Design the base of a wall-climbing toy; everything else stands on it. Datum in mm: x from the centre line, y toward the tail, z up from the wall.

- Tyres, 18 dia, turn about y 5, z 9, outboard of x ±24.7.
- Screwed on from above: gear cases (±19.3,-11.5,8) and (±12.9,15.6,8); fan frame (0,16.5,10.6) and (±21.1,46.7,10.6); USB-C socket (±7.2,64.3,8.2), whose 8.9 x 3.2 body reaches down to z 1.6 at (0,64.3) and takes its plug from below.
- Shell posts, 3.8 dia, end at z 4.6: the waist cover's at (±27.6,-12) and (±28,31.4), the head's at (±18.2,-22), the abdomen's at (±27.5,45.8). Their 1.7 mm screws, heads 3.2 x 1.4, come from below.
- A 32 mm impeller at (0,39), blade tips z 3.2, draws air from below: 900 Pa over 40 cm².
- Cell 27 x 20 x 7 at (0,-26.4); switches 8.5 x 3.7 at (±15.5,60.5), worked from below; 3 mm lamps (±3.4,-15,19.4); circuit board's front edge y 9.5, underside z 21.
- Four leg links a side, 1.4 wide, slide along y on x 19, 20.5, 22 and 23.5. Their lowest 0.8 mm tapers to a keel 0.6 wide at z 15.3, but between y -5.3 and 15.3 they hang down to z 6.2. Ribs under the waist cover, at y -6.3 and 16.3, end at z 19.55 and keep the links down.
- A sealing film is stuck underneath, its top at z 1.6.

We need 200,000 a year.

The suction is only 900 Pa × 40 cm² = 3.6 N, so a thin plate will do if its edge is stiffened. I mould it in ABS with a 1.1 mm floor and a rim up to z 5.6. The rim stops between y -6.3 and 16.3 to make room for the tyres; there the gear cases, screwed down at y -11.5 and 15.6, bridge the bare floor. The underside is flat at z 1.6 for the film, and all posts and ribs rise from the other face.

Four glides reach down to z 0.45, two at the nose and two at the tail, so the tyres touch first.

Air enters through six openings within 16 mm. Their spokes keep a 5 mm rod off the impeller.

Each shell post drops into a cup. The screw seats at z 3.5 from below, so its 1.4 mm head ends 0.5 mm inside the underside.

Two notched walls a side, at y -6.3 and 16.3, guide the links, with a groove for each. The cell lies in a 27.6 x 20.6 mm cradle with a gap for its leads. Wall combs hold the wires on the middle line, and the front one also seats the lamps.

The part in CadQuery (millimetres):

```python
"""Chassis."""

import math
import cadquery as cq

WALL = 1.0
DRAFT = 1.0
SIDES = (1, -1)  # left, right
PILOT_D, CLEAR_D, BOSS_D, HEAD_ROOM_D = 1.35, 1.9, 3.8, 3.7
CUP_D, CUP_SEAT_Z, CUP_TOP_Z = 6.2, 3.5, 4.6
AXLE_Y = 5.0
PIVOT_PITCH = 11.3
PIVOT_Y = [AXLE_Y + (k - 1.5) * PIVOT_PITCH for k in range(4)]
HUB_Z0 = 19.9
LINK_T, LINK_PITCH, LINK_X0, GUIDE_PLAY = 1.4, 1.5, 19.0, 0.1
LINK_PLACE = (2, 0, 1, 3)  # of each leg's link, counted from the inside
LINK_X = [LINK_X0 + LINK_PITCH * n for n in LINK_PLACE]
LINK_Z0 = 15.3
LINK_Z1 = 19.3
KEEL_W = 0.6
GUIDE_Y, GUIDE_X0, KEEPER_Z = (AXLE_Y - PIVOT_PITCH, AXLE_Y + PIVOT_PITCH), 17.0, LINK_Z1 + 0.25
WHEEL_X = 24.7
CASE_FEET = [(19.3, -11.5), (12.9, 15.6)]
FOOT_Z = 8.0
FAN_Y = 39.0
INLET_D = 16.0
FAN_PLATE_Z = 10.6
FAN_EARS = [(22.5 * math.cos(math.radians(a)), FAN_Y + 22.5 * math.sin(math.radians(a))) for a in (20, 160, 270)]
BASE_Z, BASE_T, RIM_Z = 1.6, 1.1, 5.6
FLOOR_Z = BASE_Z + BASE_T
BASE_OUTLINE = [(15.5, -38), (17, -28), (22, -24), (25.5, -13), (25.5, 25), (31.4, 29), (31.4, 50), (25, 61), (13, 69)]
GLIDES, GLIDE_D, GLIDE_Z = [(side * x, y) for x, y in ((5, -21), (9.3, 61.5)) for side in SIDES], 4.0, 0.45  # nose and tail never bear together, even when suction has flattened the tyres and taken up the axles' play
CELL_SIZE = (27.0, 20.0, 7.0)
CELL_Y = -26.4
CELL_PLAY = 0.3
LAMP_X, LAMP_Y, LAMP_Z, LAMP_D = 3.4, CELL_Y + CELL_SIZE[1] / 2 + CELL_PLAY + 1.1, 19.4, 3.0  # the lamps' flanges, behind the cradle's rear wall
WIRE_COMBS, WIRE_SLOT = [(-3, 10.5, 20), (60.6, 11.5, 18)], 1.9  # y, floor of the slot, top
BOARD_Z = 21.0
BOARD_OUTLINE = [(14, 9.5), (16.5, 12), (16.5, 25.5), (19, 28), (19, 47), (18, 48), (6, 48), (6, 35.5), (3.5, 33)]
SWITCH_X = 15.5
SWITCH_Y = 60.5
SWITCH_SIZE = (8.5, 3.7, 3.5)
SOCKET_Y, SOCKET_SIZE, SOCKET_EAR_X, SOCKET_EAR_Z = 64.3, (8.9, 3.2), 7.2, 8.2  # USB type C receptacle
SHOULDER_Z = HUB_Z0
COVER_POSTS = [(side * x, y) for x, y in ((27.6, PIVOT_Y[0]), (28, 31.4)) for side in SIDES]
ABDOMEN_POSTS = [(27.5, 45.8), (-27.5, 45.8)]
HEAD_POSTS = [(18.2, -22), (-18.2, -22)]


def both(half):
    """A whole outline from its left half."""
    return [*half, *[(-x, y) for x, y in reversed(half) if x]]


def flipped(points, side):
    return [(side * p[0], *p[1:]) for p in points]


def inset(points, by):
    """A polygon with every edge moved inward."""
    turn = math.copysign(1, sum(a[0] * b[1] - a[1] * b[0] for a, b in zip(points, points[1:] + points[:1])))
    out = []
    for a, b, c in zip(points[-1:] + points[:-1], points, points[1:] + points[:1]):
        u = cq.Vector(b[0] - a[0], b[1] - a[1], 0).normalized()
        v = cq.Vector(c[0] - b[0], c[1] - b[1], 0).normalized()
        step = turn * by / (1 + u.dot(v))
        out.append((b[0] - (u.y + v.y) * step, b[1] + (u.x + v.x) * step))
    return out


def tapered(low, z0, high, z1):
    wires = [cq.Wire.makePolygon([cq.Vector(x, y, z) for x, y in points], close=True) for points, z in ((low, z0), (high, z1))]
    return cq.Workplane(obj=cq.Solid.makeLoft(wires, True))


def prism(points, z0, z1, draft=0):
    """An upright prism on the polygon at z0, which narrows toward z1 by the draft."""
    if draft:
        return tapered(points, z0, inset(points, abs(z1 - z0) * math.tan(math.radians(draft))), z1)
    return cq.Workplane("XY", origin=(0, 0, z0)).polyline(points).close().extrude(z1 - z0)


def rectangle(x0, x1, y0, y1):
    return [(x0, y0), (x1, y0), (x1, y1), (x0, y1)]


def slab(x0, x1, y0, y1, z0, z1):
    return prism(rectangle(x0, x1, y0, y1), z0, z1)


def rib(x0, x1, y0, y1, root, tip, draft=0.6):
    """A drafted rib, sized at its tip."""
    return prism(rectangle(x0, x1, y0, y1), tip, root, -draft)


def rod(start, way, length, d, end_d=None):
    start, way = cq.Vector(*start), cq.Vector(*way)
    if end_d:
        return cq.Workplane(obj=cq.Solid.makeCone(d / 2, end_d / 2, length, start, way))
    return cq.Workplane(obj=cq.Solid.makeCylinder(d / 2, length, start, way))


def post(x, y, root, tip, d, draft=0.8):
    """A drafted post or core pin along z, sized at its tip."""
    length = abs(tip - root)
    return rod((x, y, tip), (0, 0, root - tip), length, d, d + 2 * length * math.tan(math.radians(draft)) if draft else None)


def bore(x, y, z0, z1, d):
    return post(x, y, z0, z1, d, 0)


def lead_in(x, y, mouth, d, size=0.3):
    """The chamfer at the mouth of a hole that runs down from mouth."""
    return rod((x, y, mouth + 0.1), (0, 0, -1), size + 0.2, d + 2 * size + 0.2, d - 0.2)


def pair(shape):
    """A left-hand shape and its mirror image."""
    return shape.mirror("YZ", union=True)


def standing_post(x, y, root, tip, depth=5.6):
    pilot = post(x, y, tip + 0.1, tip - depth, PILOT_D - 0.07, 0.7)
    return post(x, y, root, tip, BOSS_D).cut(pilot).cut(lead_in(x, y, tip, PILOT_D, 0.2))


def sectors(inner, outer, count, spoke, height):
    """Arc-shaped openings between an even number of spokes."""
    openings = cq.Workplane("XY").circle(outer).circle(inner).extrude(height)
    bar = slab(-outer - 1, outer + 1, -spoke / 2, spoke / 2, -1, height + 1)
    for k in range(count // 2):
        openings = openings.cut(bar.rotate((0, 0, 0), (0, 0, 1), k * 360 / count))
    return openings


def chassis_cups():
    """Where screws go up into the cover, the head and the abdomen."""
    return [*COVER_POSTS, *HEAD_POSTS, *ABDOMEN_POSTS]


def wire_comb(y, half, root, floor, top):
    """A wall across the middle line, with a slot that the wires are pressed into."""
    slot = prism(rectangle(-WIRE_SLOT / 2, WIRE_SLOT / 2, y - 2, y + 2), floor, top + 1, -0.6)
    return rib(-half, half, y - 0.5, y + 0.5, root, top).cut(slot)


def lamp_seat():
    """The left lamp's notch, and the flat that its flange lies against."""
    r = LAMP_D / 2 + 0.02
    notch = rod((LAMP_X, LAMP_Y - 2, LAMP_Z), (0, 1, 0), 3, 2 * r).union(prism(rectangle(LAMP_X - r, LAMP_X + r, LAMP_Y - 2, LAMP_Y + 1), LAMP_Z, LAMP_Z + 2, -2))
    return notch.union(slab(0, 8, LAMP_Y, LAMP_Y + 1, LAMP_Z - 2.2, LAMP_Z + 2))


long, wide, _ = CELL_SIZE
link_x0, link_x1 = LINK_X0 - LINK_T / 2 - GUIDE_PLAY, max(LINK_X) + LINK_T / 2 + GUIDE_PLAY

chassis = (
    prism(both(BASE_OUTLINE), BASE_Z, RIM_Z, DRAFT)
    .cut(prism(inset(both(BASE_OUTLINE), WALL + 0.15), FLOOR_Z, RIM_Z + 1, -DRAFT))
    .cut(slab(-30, 30, GUIDE_Y[0], GUIDE_Y[1], FLOOR_Z, 10))
    .cut(pair(slab(WHEEL_X - 0.7, 30, AXLE_Y - 8, AXLE_Y + 8, 0, 10)))
)

# cradle for the cell, with a gap for its leads
pocket = rectangle(-long / 2 - CELL_PLAY, long / 2 + CELL_PLAY, CELL_Y - wide / 2 - CELL_PLAY, CELL_Y + wide / 2 + CELL_PLAY)
chassis = (
    chassis.union(prism(inset(pocket, -1.1), 8.5, FLOOR_Z - 0.3, -0.6))
    .cut(prism(pocket, FLOOR_Z, 9, -DRAFT))
    .cut(prism(rectangle(0, long / 2 + 2, CELL_Y - 4, CELL_Y + 4), 5.7, 9, -3))
)

# combs that keep the wires on the middle line; the front one, on the cradle's rear wall, also seats the two lamps that shine into the eyes
for y, floor, top in WIRE_COMBS:
    chassis = chassis.union(wire_comb(y, 2.1, FLOOR_Z - 0.3, floor, top))
chassis = chassis.union(wire_comb(LAMP_Y - 0.5, LAMP_X + LAMP_D / 2 + 0.95, 8, 9.5, LAMP_Z + LAMP_D / 2))
chassis = chassis.cut(pair(lamp_seat()))

# guide walls, notched for the four links, with a groove for each keel; the inner cheek props the waist cover's rib
cheek, prop, seat = SHOULDER_Z - 1.2 * WALL - 0.2, KEEPER_Z - 0.1, LINK_Z0 - 0.15
groove = ((-KEEL_W / 2 - 0.3, seat + 0.6), (-KEEL_W / 2, seat), (KEEL_W / 2, seat), (KEEL_W / 2 + 0.3, seat + 0.6))
notch = [(link_x0 - 0.4, prop + 0.1), (link_x0, prop - 0.4), (link_x0, seat + 1), *((x + u, z) for x in sorted(LINK_X) for u, z in groove),
         (link_x1, seat + 1), (link_x1, cheek - 0.4), (link_x1 + 0.3, cheek), (30, cheek), (30, prop + 0.1)]
for y in GUIDE_Y:
    wall = rib(GUIDE_X0 - 0.2, link_x1 + 0.95, y - 0.55, y + 0.55, FLOOR_Z - 0.3, prop)
    wall = wall.cut(cq.Workplane("XZ", origin=(0, y - 2, 0)).polyline(notch).close().extrude(-4))
    chassis = chassis.union(pair(wall))

for x, y in CASE_FEET + flipped(CASE_FEET, -1):
    chassis = chassis.union(standing_post(x, y, FLOOR_Z - 0.3, FOOT_Z, 5.3))
for x, y in FAN_EARS:
    chassis = chassis.union(standing_post(x, y, FLOOR_Z - 0.3, FAN_PLATE_Z))
for side in SIDES:
    chassis = chassis.union(standing_post(side * SOCKET_EAR_X, SOCKET_Y, FLOOR_Z - 0.3, SOCKET_EAR_Z, 5.5))
chassis = chassis.union(rib(-3, 3, BOARD_OUTLINE[0][1] + 0.6, BOARD_OUTLINE[0][1] + 1.7, FLOOR_Z - 0.3, BOARD_Z))  # rest under the board's front edge
x, y = COVER_POSTS[0]  # ears for the cover's front screws
chassis = chassis.union(pair(rib(x - CUP_D / 2 - 0.2, x, y - CUP_D / 2 + 0.1, y + CUP_D / 2 - 0.1, BASE_Z, RIM_Z - 0.1)))
x, y = HEAD_POSTS[0]  # webs from the cradle to the cups for the head's screws
chassis = chassis.union(pair(rib(long / 2 + CELL_PLAY + 0.5, x, y - 2.4, y + 2.4, FLOOR_Z - 0.3, RIM_Z - 0.2)))
for x, y in chassis_cups():
    chassis = (
        chassis.union(post(x, y, BASE_Z, RIM_Z - 0.1, CUP_D))
        .cut(post(x, y, 8, CUP_TOP_Z, BOSS_D + 0.25, 4))
        .cut(bore(x, y, 0, 6, CLEAR_D))
    )
for x, y in chassis_cups():
    chassis = chassis.cut(post(x, y, BASE_Z - 1, CUP_SEAT_Z, HEAD_ROOM_D))

# seats for the two switches and the charging socket, reached from below
half_long, half_wide = SWITCH_SIZE[0] / 2 + 0.1, SWITCH_SIZE[1] / 2 + 0.1
seat = rectangle(SWITCH_X - half_long, SWITCH_X + half_long, SWITCH_Y - half_wide, SWITCH_Y + half_wide)
chassis = (
    chassis.union(pair(prism(inset(seat, -1.05), FLOOR_Z - 0.3, RIM_Z - 0.1, DRAFT)))
    .cut(pair(prism(seat, FLOOR_Z, 8)))
    .cut(pair(prism(seat, RIM_Z - 0.5, RIM_Z + 0.1, -30)))
    .cut(pair(slab(SWITCH_X - 2.3, SWITCH_X + 2.3, SWITCH_Y - 1.1, SWITCH_Y + 1.1, 0, 4)))
)
socket = cq.Workplane("XY", origin=(0, SOCKET_Y, BASE_Z)).slot2D(SOCKET_SIZE[0] + 0.3, SOCKET_SIZE[1] + 0.3).extrude(BASE_T)
inlet = sectors(2.6, INLET_D / 2, 6, 1.2, BASE_T).translate((0, FAN_Y, BASE_Z))
chassis = chassis.cut(socket).cut(inlet)

# two glides each at nose and tail; those at the nose locate the skirt
glide = (
    cq.Workplane("XZ")
    .polyline([(0, GLIDE_Z), (0.8, GLIDE_Z), (1.6, GLIDE_Z + 0.5), (GLIDE_D / 2, BASE_Z), (0, BASE_Z)])
    .close()
    .revolve(360, (0, 0, 0), (0, 1, 0))
)
for x, y in GLIDES:
    chassis = chassis.union(glide.translate((x, y, 0)))

result = chassis
```
